- Structural spacer at a quadcopter's tail. It also carries the antenna mount and a capacitor.
- Datum: midway between two M2 screw lines, 21.2 mm apart, on the block's lower seat. The deck is 17 mm above.
- Thread-forming screws enter 6.3 mm from above and 5 mm from below. The upper ones pull with 19 N each.
- Antenna mount: two arms, inner faces 21.6 mm apart, each with an M2 side screw 6 mm behind the datum and 14 mm up. Each arm has a tongue 1.8 mm high and 1 deep, running back from the screw, that must stop rotation.
- A plug housing, 13.1 mm wide, comes down centrally from 4.35 mm behind the datum.
- Capacitor: 6.3 x 11 mm, lying fore-aft, axis 6.5 mm up.
- USB socket below: 8.94 mm wide, rising 2.1 mm, from 4.6 mm behind the datum to 2.7 mm ahead of it.
- Two propellers, 50.8 mm across, turn beside the block's lower end. Their axes are 18.7 mm ahead of the datum and 34.8 mm to either side.
- Battery and antenna leads pass through. 3,000 a year.

Two columns on the screw lines carry the load, and the capacitor, USB socket and leads fit between them. A floor and two cross-bars tie them together. The openings between these let the leads through. The columns' front outer corners pass about 1.4 mm from the propeller blades, so they must not grow that way.

Unfilled PA6 suits thread-forming screws. The pilots are 1.6 mm, 6 mm deep from below and 7.3 from above, so no screw bottoms. At least 1.4 mm of plastic surrounds them.

Lugs reach back from the upper 6 mm of the columns. They stand 13.8 mm apart, which clears the plug housing, and their outer faces meet the antenna arms. A groove in each takes the arm's tongue, so the mount cannot turn about its side screws.

The floor is 4.2 mm thick because it is cut from both sides: a saddle for the capacitor above and a 2.1 mm recess for the USB socket below. About 1.2 mm remains between them. The block is injection moulded; slides from the front and both sides form the windows, grooves and side holes.

CAD program (FreeCAD, mm):

```python
"""Tail block."""

import math

import FreeCAD as App
import Part
from FreeCAD import Vector

PLATE_T = 2
POST_L = 22
PAD_T = 1.5
FLOOR = PAD_T + PLATE_T  # top of the quadcopter's bottom plate; like USB_Z, MOUNT_Z and the last figure of CAP_AT, a height above the ground
M2_PILOT = 1.6
DRAFT = 0.75
TAIL_X, TAIL_Y, TAIL_LOBE_R = -51, 10.6, 4.2
TAIL_END = TAIL_X - TAIL_LOBE_R
BOND = 0.04
FOOT_H = 5
BLOCK_H = POST_L - FOOT_H
TAIL_PLAN = [(-46.3, 9.5), (-49, 14), (-52, 14), (TAIL_END, 7.5)]
BLOCK_FLOOR, BLOCK_BAR, BLOCK_WINDOW_W, BLOCK_RECESS = 4.2, 1.2, 15.2, (-48.5, 17.6)
BLOCK_LUG_Z, BLOCK_LUG_X, BLOCK_LUG_Y, BLOCK_GAP = 11, -63.3, 10.8, 13.8
KEY_FROM, KEY_H, KEY_DEPTH = -1.9, 1.8, 1  # a tongue on each arm of the antenna mount lies in a groove of the lug
BLOCK_PILOTS = (6, 7.3)  # depths from below and above
BLOCK_CORING, BLOCK_CORING_Y = (5.4, 2, 2.9), 6.8
CAP_D, CAP_H, CAP_AT = 6.3, 11, (-52.2, 0, 15)
USB_Z = 7.4
USB_W = 8.94
USB_H = 3.2
USB_L = 7.3
USB_X = -55.6
MOUNT_X = -57
MOUNT_Z = 22.5
MOUNT_W = 26.6
MOUNT_BAR = -7.5
INNER_R = 0.01  # least radius of an inner corner, which the draft widens into a cone


def both_sides(points):
    """A closed outline from the points of its left side."""
    return [*points, *[(x, -y) for x, y in reversed(points)]]


def outline(points, z, inset):
    """A wire at height z through points, given either way round, moved inwards by inset."""
    turn = sum(a[0] * b[1] - b[0] * a[1] for a, b in zip(points, [*points[1:], points[0]]))
    points = [Vector(x, y, z) for x, y in (points if turn > 0 else points[::-1])]
    corners = []
    for a, b, c in zip([points[-1], *points[:-1]], points, [*points[1:], points[0]]):
        u, v = (b - a).normalize(), (c - b).normalize()
        m, n = Vector(-u.y, u.x, 0), Vector(-v.y, v.x, 0)
        mitre = (m + n) * (1 / (1 + m.dot(n)))
        if u.x * v.y - u.y * v.x > 0:
            corners.append([b + mitre * inset])
        else:
            centre, radius = b - mitre * INNER_R, inset + INNER_R
            corners.append([centre + way * radius for way in (m, (m + n).normalize(), n)])
    edges = []
    for corner, following in zip(corners, [*corners[1:], corners[0]]):
        if len(corner) == 3:
            edges.append(Part.Arc(*corner).toShape())
        edges.append(Part.LineSegment(corner[-1], following[0]).toShape())
    return Part.Wire(edges)


def drafted(points, height):
    """A block on the outline at BLOCK_LUG_Z, up or down by height, narrowing by the draft."""
    inset = abs(height) * math.tan(math.radians(DRAFT))
    return Part.makeLoft([outline(points, BLOCK_LUG_Z, 0), outline(points, BLOCK_LUG_Z + height, inset)], True, True)


def rounded(x, width, bottom, top, grow):
    """A rounded rectangle across the x axis, moved outwards by grow."""
    r = 0.8 + grow
    y, low, high = width / 2 - 0.8, bottom + 0.8, top - 0.8
    arcs = []
    for cy, cz, start in ((y, high, 0), (-y, high, 90), (-y, low, 180), (y, low, 270)):
        angles = [math.radians(start + a) for a in (0, 45, 90)]
        arcs.append([Vector(x, cy + r * math.cos(a), cz + r * math.sin(a)) for a in angles])
    edges = []
    for arc, following in zip(arcs, [*arcs[1:], arcs[0]]):
        edges.append(Part.Arc(*arc).toShape())
        edges.append(Part.LineSegment(arc[-1], following[0]).toShape())
    return Part.Wire(edges)


TAIL_SCREWS = [(TAIL_X, -TAIL_Y), (TAIL_X, TAIL_Y)]
BLOCK_Z = FLOOR + FOOT_H
USB_PLAY = 0.1


def block_hollow():
    """The recess in the tail block's front, the windows over and under its middle bar, and the saddle of the capacitor."""
    back, width = BLOCK_RECESS
    slope = math.tan(math.radians(DRAFT))
    length = 2 * CAP_H
    size = (width, BLOCK_FLOOR, BLOCK_FLOOR + BLOCK_H)
    recess = Part.makeLoft([rounded(back, *size, 0), rounded(back + length, *size, length * slope)], True, True)
    others = []
    end = TAIL_END - 0.2
    for sill, bar in ((BLOCK_FLOOR, BLOCK_LUG_Z), (BLOCK_LUG_Z, BLOCK_H)):
        size = (BLOCK_WINDOW_W, sill, bar - BLOCK_BAR)
        others.append(Part.makeLoft([rounded(back, *size, 0), rounded(end, *size, (end - back) * slope)], True, True))
    others.append(Part.makeCylinder((CAP_D + BOND) / 2, CAP_H, Vector(CAP_AT[0], 0, CAP_AT[2] - BLOCK_Z), Vector(1, 0, 0)))
    return recess.multiFuse(others).removeSplitter()


def key(way, reach):
    """The tongue on the left (way 1) or right arm of the antenna mount, from the axis of the side screws."""
    y, r = way * (BLOCK_LUG_Y - KEY_DEPTH), KEY_H / 2
    back, front = MOUNT_BAR - 0.2, KEY_FROM - r
    a, b = Vector(front, y, r), Vector(back, y, r)
    c, d = Vector(back, y, -r), Vector(front, y, -r)
    tongue = Part.Wire([
        Part.LineSegment(a, b).toShape(),
        Part.LineSegment(b, c).toShape(),
        Part.LineSegment(c, d).toShape(),
        Part.Arc(d, Vector(KEY_FROM, y, 0), a).toShape(),
    ])
    return Part.Face(tongue).extrude(Vector(0, way * (KEY_DEPTH + reach), 0))


def make_tail_block():
    """Two columns tied by a floor and two bars, with lugs for the antenna mount.

    x runs forward and z up, with z = 0 on the lower seat; the brief's datum is at x = -51 (TAIL_X), y = 0, z = 0.
    """
    with_lugs = [*TAIL_PLAN[:3], (-53.6, BLOCK_LUG_Y), (BLOCK_LUG_X, BLOCK_LUG_Y), (BLOCK_LUG_X, BLOCK_GAP / 2), (TAIL_END, BLOCK_GAP / 2)]
    block = drafted(both_sides(TAIL_PLAN), -BLOCK_LUG_Z)
    block = block.fuse(drafted(both_sides(with_lugs), BLOCK_H - BLOCK_LUG_Z)).removeSplitter()
    block = block.cut(block_hollow())
    for way in (-1, 1):
        block = block.cut(key(way, 1).translated(Vector(MOUNT_X, 0, MOUNT_Z - BLOCK_Z)))
    usb_w = USB_W + 2 * USB_PLAY
    block = block.cut(Part.makeBox(USB_L + USB_PLAY, usb_w, USB_Z + USB_H - BLOCK_Z, Vector(USB_X, -usb_w / 2, 0)))
    length, width, height = BLOCK_CORING
    for y in (-BLOCK_CORING_Y, BLOCK_CORING_Y):
        block = block.cut(Part.makeBox(length, width, height, Vector(TAIL_X + 0.5 - length / 2, y - width / 2, 0)))
    for z, depth in zip((0, BLOCK_H), BLOCK_PILOTS):
        for x, y in TAIL_SCREWS:
            block = block.cut(Part.makeCylinder(M2_PILOT / 2, 2 * depth, Vector(x, y, z - depth)))
    for x, y in TAIL_SCREWS:
        block = block.cut(Part.makeCone(M2_PILOT / 2 - 0.05, M2_PILOT / 2 - 0.25, BLOCK_H, Vector(x, y, 0)))
    block = block.cut(Part.makeCylinder(M2_PILOT / 2, MOUNT_W, Vector(MOUNT_X, -MOUNT_W / 2, MOUNT_Z - BLOCK_Z), Vector(0, 1, 0)))
    return block.removeSplitter()


result = make_tail_block()
Part.show(result)
```
